In a hand's gear drum, this piece carries three planet rollers and drives a cam. Before it turns the cam, it must release the cam's roller lock. Axial positions start at the planet rollers' end faces.

- Planet rollers: on 3 mm hardened pins, 4.75 mm from the axis, 120° apart.
- Cam: arms from 2.1 to 5.2 mm, in line with the pins. Arm flanks lie 4.6 mm each side of the arm's centre line, and their outer corners 4.6 mm out along it. A 2.96 mm pilot centres the cam.
- Lock rollers: 3 mm, centred 7.5 mm from the axis, 27.8° each side of every arm.
- Release after about 2° of turning, cam driven after about 9°, both ways.
- Drum bore: 18 mm, fixed.
- Torque: 0.32 N m. Runs in grease.
- Quantity: 1,000 a year.

Release and drive come from one flank position. A lock roller's far edge lies 5.0 mm from its arm's centre line. I put the claw's flank at 5.25 mm, so it touches the roller after 0.25 / 6.6 rad, about 2°. The arm's corner meets the same flank after about 9°.

Three V-shaped claws stand between the arms and serve both directions. They reach 8.85 mm radius, 0.15 mm inside the drum, and are 2.9 mm long, so they end 0.2 mm before the arms do. At full torque each pushes with 320 / (3 × 3.9) = 27 N.

The disc behind them is 2 mm thick, in the 2.1 mm available. Its 2.98 mm holes grip the pins, and its 3 mm bore runs on the pilot.

The piece is turned from tempered 42CrMo4 bar. The claws are milled and the pin holes reamed, with no hardening afterwards to move them.

The part in build123d (millimetres):

```python
"""Roller carrier. Its claws push the trailing rollers of the backlock out of their wedges, and then drive the cam's arms.
The planet rollers' end faces lie at z = -12.8, and z runs from them toward the cam."""

import math
from build123d import *

LEAD = 0.3


def polar(radius, angle, centre=(0, 0)):
    return centre[0] + radius * math.cos(math.radians(angle)), centre[1] + radius * math.sin(math.radians(angle))


def around(radius, count, start=0):
    return [polar(radius, start + 360 / count * k) for k in range(count)]


SUN_D = 1.5
ROLLER_D = 8
ROLLER_R = (SUN_D + ROLLER_D) / 2
DRUM_BORE = 18
ROLLER_PIN = 3
DRIVER_X, CAM_PILOT = (-12.7, -10.7), 3
WEDGE_D = 3
WEDGE_L = 3
WEDGE_SPRING = {"wire": 0.2, "outer": 2.4, "active_coils": 4, "free_length": 6.4, "fitted_length": 4}  # 0.9 N
ARMS, CLAW_R = (0, 120, 240), DRUM_BORE / 2 - 0.15
LOCK_CLAW = WEDGE_SPRING["fitted_length"] / 2 + WEDGE_D + 0.25  # a claw frees its roller after 2 degrees, and drives the cam after 9
CUT = Mode.SUBTRACT
WAYS = {"x": Vector(1, 0, 0), "y": Vector(0, 1, 0), "z": Vector(0, 0, 1)}


def plane(axis, level):
    """The sketch plane across an axis: (y, z) across x, (x, z) across y, (x, y) across z."""
    return {"x": Plane.YZ.offset(level), "y": Plane.XZ.offset(-level), "z": Plane.XY.offset(level)}[axis]


def closed(spans):
    """The face inside arcs (three points) and sharp corners (one point), joined by straight lines."""
    arcs = [Edge.make_three_point_arc(*s) for s in spans if len(s) == 3]
    return Face(Wire(arcs + [Edge.make_line(a[-1], b[0]) for a, b in zip(spans, spans[1:] + spans[:1])]))


def rounded(*corners):
    """A polygon of corners (u, v) or (u, v, radius)."""
    points, spans = [Vector(c[:2]) for c in corners], []
    for k, (corner, p) in enumerate(zip(corners, points)):
        radius = corner[2] if len(corner) > 2 else 0
        a, b = (points[k - 1] - p).normalized(), (points[(k + 1) % len(points)] - p).normalized()
        half = math.acos(a.dot(b)) / 2
        leg, rise = radius / math.tan(half), radius / math.sin(half) - radius
        spans.append([p + a * leg, p + (a + b).normalized() * rise, p + b * leg] if radius else [p])
    return closed(spans)


def turned(*corners, mode=Mode.ADD):
    """Revolves a section of corners (r, z) or (r, z, chamfer) about z."""
    points, section = [Vector(c[:2]) for c in corners], []
    for k, (corner, p) in enumerate(zip(corners, points)):
        neighbours = (points[k - 1], points[(k + 1) % len(points)])
        section += [p + (q - p).normalized() * corner[2] for q in neighbours] if len(corner) > 2 else [p]
    revolve(Plane.XZ * Face(Wire.make_polygon(section)), Axis.Z, mode=mode)


def holes(axis, places, d, mouth, floor, lead=0.0):
    """Holes along an axis, with a chamfer or countersink of that depth at the mouth."""
    for place in places:
        at = Plane(plane(axis, mouth).from_local_coords(place), z_dir=WAYS[axis] * (floor - mouth))
        add([Solid.make_cylinder(d / 2, abs(floor - mouth), at)] + ([Solid.make_cone(d / 2 + lead, d / 2, lead, at)] if lead else []), mode=CUT)


def vees(beside, radius):
    """Three V's that open outward between a cam's arms. Each flank lies so far beside the middle of an arm."""
    apex = polar(beside / math.sin(math.radians(60)), 60)
    return [Rot(0, 0, arm) * rounded((*apex, radius), polar(12, 0, apex), polar(12, 120, apex)) for arm in ARMS]


with BuildPart() as part:
    with BuildSketch(Plane.XY.offset(DRIVER_X[1])):
        add(vees(LOCK_CLAW, 1))
        Circle(CLAW_R, mode=Mode.INTERSECT)
    extrude(amount=WEDGE_L - 0.1)
    turned((CAM_PILOT / 2, DRIVER_X[0]), (DRUM_BORE / 2 - 0.05, DRIVER_X[0], LEAD), (DRUM_BORE / 2 - 0.05, DRIVER_X[1]), (CAM_PILOT / 2, DRIVER_X[1]))
    holes("z", around(ROLLER_R, 3), ROLLER_PIN - 0.02, *DRIVER_X)

result = part.part
```
